Where a picker's arm stops on its way down is set by a collar on the arm's guide tube. It presses a shock absorber, then lands on the absorber's holder. 300 a year are needed.

Take the tube's axis and the holder's top face as datum.
- Tube: hardened, 20 mm. It passes through a 22 mm hole in the holder.
- Absorber: axis 37 mm in front of the tube. Its cap is 19 mm across on top, which stands 60 mm above the holder when free. The stroke is 40 mm, and 1 mm must remain unused.
- The carriage's front face is 21 mm behind the tube's axis. The collar passes it on every stroke.
- A sensor ear stands 14 mm above the holder, 16 to 47 mm to one side and 28 to 52 in front.
- The arm and load, 4.7 kg, arrive at 1.5 m/s, pushed by 245 N.
- The collar can be reset anywhere along the tube with one key from the front, and must not slip.

The collar has two contacts at different heights. A striker 20 mm wide reaches forward over the absorber's cap. A skirt 28 mm across and 21 mm long runs down round the tube and lands on the holder. The free cap stands at 60 mm, so the absorber gives 39 of its 40 mm before the skirt takes over.

Stopping takes about 5.3 J of motion plus 11.3 J of push and weight; over 39 mm that is a mean of some 430 N. It acts 37 mm off the tube, so the bore bears on the tube over the full 47 mm of collar and skirt to resist tipping. An M6 pinch screw at about 5 kN, with friction of 0.15, holds roughly 1.5 kN.

Only 21 mm is free behind the tube. The body is 32 mm round, which leaves 5 mm, and the clamp's jaws point sideways with their screw entering from the front. At the bottom of the stroke they are still 7 mm higher than the sensor ear.

It is milled from 6061 block; a 2 mm slit is sawn from the side.

CAD program (CadQuery, mm):

```python
"""Stop collar. The origin is on the tube's axis, level with the striker's underside: 21 mm above the holder's top face once the skirt has landed. Z is up and the front is -y."""

import cadquery as cq

LEAD_IN = 0.5
SAW_SLIT = 2
CLEARANCE = {3: 3.4, 4: 4.5, 5: 5.5, 6: 6.6, 8: 9, 10: 11, 12: 13}
DAMPER_RESERVE = 1  # the absorber has this much of its stroke left when the skirt lands
TUBE_OUT = 45
TUBE_D = 20
DAMPER_OUT = 82
DAMPER_CAP_H = 19
STOP_COLLAR_D, STOP_COLLAR_H, STOP_SKIRT_D, STRIKER_W = 32, 26, 28, 20
STOP_PINCH_X, STOP_JAW_L, STOP_JAW_W = 22, 29, 26
STOP_SKIRT_H = 1 + DAMPER_CAP_H + DAMPER_RESERVE


def stop_collar_body():
    """The striker, in front, covers the top of the absorber's cap; the clamp's jaws point to the side."""
    reach, half = DAMPER_OUT - TUBE_OUT, STOP_JAW_W / 2
    jaws = (
        cq.Workplane("XY")
        .box(STOP_JAW_L, STOP_JAW_W, STOP_COLLAR_H, centered=(False, True, False))
        .edges("|Z and >X")
        .fillet(2)
    )
    striker = (
        cq.Workplane("XY")
        .center(0, -reach / 2)
        .slot2D(reach + STRIKER_W, STRIKER_W, 90)
        .extrude(STOP_COLLAR_H)
    )
    inner_corners = cq.selectors.BoxSelector(
        (-STRIKER_W / 2 - 1, -half - 1, 0), (STRIKER_W / 2 + 1, half + 1, STOP_COLLAR_H)
    )
    return (
        cq.Workplane("XY")
        .circle(STOP_COLLAR_D / 2)
        .extrude(STOP_COLLAR_H)
        .union(jaws)
        .union(striker)
        .edges("|Z")
        .edges(inner_corners)
        .fillet(6.5)
    )


skirt = cq.Workplane("XY").circle(STOP_SKIRT_D / 2).extrude(-STOP_SKIRT_H)  # lands on the damper holder

# The tube's bore, with a lead-in at the bottom
part = (
    stop_collar_body()
    .union(skirt)
    .faces(">Z")
    .workplane(origin=(0, 0, 0))
    .hole(TUBE_D)
    .faces("<Z")
    .edges(cq.selectors.RadiusNthSelector(0))
    .chamfer(LEAD_IN)
)

slit = (
    cq.Workplane("XY", origin=(0, 0, -STOP_SKIRT_H))
    .box(STOP_JAW_L, SAW_SLIT, STOP_SKIRT_H + STOP_COLLAR_H, centered=(False, True, False))
)

# A screw across the slit: clear on the front side, tapped on the other
pinch = cq.Workplane("XZ", origin=(STOP_PINCH_X, 0, STOP_COLLAR_H / 2))
clear = pinch.circle(CLEARANCE[6] / 2).extrude(STOP_JAW_W / 2)
tapped = pinch.circle(6 / 2).extrude(-STOP_JAW_W / 2)

result = part.cut(slit).cut(clear).cut(tapped)
```
